A measuring machine parks its spare styli in a rack at the back of the table, and this is the cross member, used once at the top and once lower down as a brace, that spans two posts 40 mm wide, centred 320 mm either side of its middle and fixed to its rear face by M6 screws. On its front face the upper one carries four stylus holders at ±88.5 and ±265.5 mm, each on two M6 screws 84 mm apart, which must be adjustable sideways when the machine is set up. If a magnet fails to let go, the machine pulls a holder up with 100 N, 70 mm in front of that face; 440 mm is free to either side of the middle, and the yearly need is 600.

Sideways adjustment points to slotted profile: nuts slide in from the ends, and each holder is shifted and clamped where the machine finds it. Drilled bar would fix the holders for good. The same slots at the rear take the posts' screws, so the rail needs no holes at all, only two saw cuts and anodising.

The 40 × 40 mm section in 6063 has 8 mm slots on all four sides and matches the posts' width. Its second moment is about 140,000 mm⁴, so 100 N in the middle of the 640 mm span bends it by 100 × 640³ / (48 × 70,000 × 140,000) = 0.06 mm. The lever in front also twists it, which adds a few tenths at the holder.

At 764 mm long it runs 42 mm past each post. A 6.8 mm hole through the core takes the peg of an end cap. Top and bottom rails are alike, which keeps one length in stock.

CAD program (build123d, mm):

```python
"""Rack rail."""

from build123d import *

PROFILE = 40
SLOT = 8.2
SLOT_LIP = 4.5
SLOT_ROOM = 20
SLOT_DEPTH = 12
PROFILE_CORE = 6.8
RACK_RAIL_L = 764
BOTH = (-1, 1)
CUT = Mode.SUBTRACT


def span(size, middle=0):
    return (middle - size / 2, middle + size / 2)


def outline(points, r=0):
    """A polygon with its corners rounded."""
    area = sum(a[0] * b[1] - a[1] * b[0] for a, b in zip(points, [*points[1:], points[0]]))
    with BuildSketch() as s:
        Polygon(*(points if area > 0 else points[::-1]), align=None)
        if r:
            fillet(s.vertices(), r)
    return s.sketch


def mirrored(half):
    """The whole of an outline that is symmetric about x = 0."""
    return [*half, *[(-x, y) for x, y in half[::-1]]]


def prism(sketch, axis, ends, mode=Mode.ADD):
    """Extrudes a sketch in (y, z), (x, z) or (x, y) along "x", "y" or "z"."""
    low, high = sorted(ends)
    plane = {"x": Plane.YZ.offset(low), "y": Plane.XZ.offset(-high), "z": Plane.XY.offset(low)}[axis]
    extrude(plane * sketch, amount=high - low, dir=plane.z_dir, mode=mode)


def rack_section(cells):
    """Slotted profile, 40 high and one or two cells wide."""
    slot = mirrored([(SLOT / 2, 1), (SLOT / 2, -SLOT_LIP), (SLOT_ROOM / 2, -SLOT_LIP), (SLOT_ROOM / 2, -SLOT_LIP - 2.5), (SLOT / 2 + 0.9, -SLOT_DEPTH)])
    middles = [(k - (cells - 1) / 2) * PROFILE for k in range(cells)]
    mouths = [Location((x, s * PROFILE / 2), 90 - 90 * s) for x in middles for s in BOTH] + [Location((s * cells * PROFILE / 2, 0), -90 * s) for s in BOTH]
    with BuildSketch() as s:
        RectangleRounded(cells * PROFILE, PROFILE, 4)
        with Locations(*mouths):
            add(outline(slot), mode=CUT)
        with Locations(*[(x, 0) for x in middles]):
            Circle(PROFILE_CORE / 2, mode=CUT)
    return s.sketch


with BuildPart() as p:
    prism(rack_section(1), "x", span(RACK_RAIL_L))

result = p.part
```
